Five cones orbit a 15.96 mm shaft inside a traction drive, and this part keeps them evenly spaced and square while each spins on its own stem. The cones' tips lie on a 110 mm circle and their axes run inward and toward the output, 66 degrees from the shaft; along each axis a 19 mm neck ends 17.5 mm from the tip and a 9.92 mm stem runs on to 34 mm. From the plane of the tips, a disc on the motor side begins at 1.8 mm and another on the output side at 25 mm, where a circlip on the shaft sweeps 22.5 mm across and stands 2.1 mm proud. It turns at up to 1,490 rpm relative to the shaft, in splashed oil and without drive torque; no cone may skew over a third of a degree, and 800 are needed a year.

Skew decides the stem holes. They are reamed to 10 mm, which leaves 0.08 mm of play, and hold 16 mm of stem: 0.08/16 is 0.29 degrees.

Drilling on the slant is the hard step, because a drill wanders on a sloping face. The outside is therefore turned to a cone that lies square to all five holes, and a jig sets the angles. That face starts 18 mm from the tips, so each neck has 0.5 mm of float.

The bore is 16.05 mm and runs directly on the shaft. Cast iron bar suits that, as it slides well on oiled steel and machines easily. Both ends stay 0.4 mm clear of the discs, and a 24 mm recess in the output end clears the circlip.

CAD program (FreeCAD, mm):

```python
"""Cone retainer."""

import FreeCAD as App
import Part
from FreeCAD import Vector
from math import cos, radians, sin, tan

CONES = 5
CONE_ANGLE = 66
CONE_R, CONE_RIM, NECK_R, NECK_FILLET, STEM_R = 23, 2.5, 9.5, 3.65, 5
CONE_H = CONE_R / tan(radians(CONE_ANGLE))
UNDERSIDE, SHOULDER, STEM_END = CONE_H + CONE_RIM, 17.5, 34
RING_R = 55
NOSE_FILLET, NECK_ANGLE = 3.5, 46  # where the three forces on a cone meet in one point at top speed
NIP = 0.04  # the preloaded discs are drawn this far into the cones
NOSE_D = 16


def polar(radius, angle, z=0):
    return Vector(radius * cos(radians(angle)), radius * sin(radians(angle)), z)


def on_cone(radius, depth):
    """(r, z) about the main axis of a point on a cone: radius counts outward from its axis, depth from its tip."""
    s, c = sin(radians(CONE_ANGLE)), cos(radians(CONE_ANGLE))
    return (RING_R - depth * s + radius * c, -depth * c - radius * s)


NECK_TRACK = (NECK_R + NECK_FILLET * (1 - cos(radians(NECK_ANGLE))), UNDERSIDE + NECK_FILLET * (1 - sin(radians(NECK_ANGLE))))
INPUT_TRACK = on_cone(-NECK_TRACK[0], NECK_TRACK[1])
NOSE_Z = INPUT_TRACK[1] + (NOSE_FILLET - NIP) * sin(radians(CONE_ANGLE - NECK_ANGLE))
DISC_FRONT = NOSE_Z - NOSE_FILLET
RETAINER_SEAT, RETAINER_FLOAT, RETAINER_BORE, DISH = SHOULDER + 0.5, 0.4, NOSE_D + 0.05, -25
RETAINER_FRONT, RETAINER_BACK, RECESS_R, RECESS_Z = on_cone(-9, RETAINER_SEAT), on_cone(8, 34), 12, DISH + 3
RETAINER = [(RECESS_R, DISH + RETAINER_FLOAT), (16, DISH + RETAINER_FLOAT), (17, RETAINER_BACK[1]), RETAINER_BACK, on_cone(8, RETAINER_SEAT), RETAINER_FRONT,
            (RETAINER_FRONT[0] - 0.3, DISC_FRONT - RETAINER_FLOAT), (RETAINER_BORE / 2, DISC_FRONT - RETAINER_FLOAT),
            (RETAINER_BORE / 2, RECESS_Z + 1), (RETAINER_BORE / 2 + 1, RECESS_Z), (RECESS_R, RECESS_Z)]
CONE_ANGLES = [360 * k / CONES for k in range(CONES)]

profile = Part.makePolygon([Vector(r, 0, z) for r, z in RETAINER + RETAINER[:1]])
retainer = Part.Face(profile).revolve(Vector(0, 0, 0), Vector(0, 0, 1), 360)

CLEAR = 1  # the stem holes start this far outside the seat
start_r, start_z = on_cone(0, RETAINER_SEAT - CLEAR)
for a in CONE_ANGLES:
    stem_hole = Part.makeCylinder(
        STEM_R,
        STEM_END - RETAINER_SEAT + 1.5 + CLEAR,
        polar(start_r, a, start_z),
        polar(-sin(radians(CONE_ANGLE)), a, -cos(radians(CONE_ANGLE))),
    )
    retainer = retainer.cut(stem_hole)

result = retainer
Part.show(result)
```
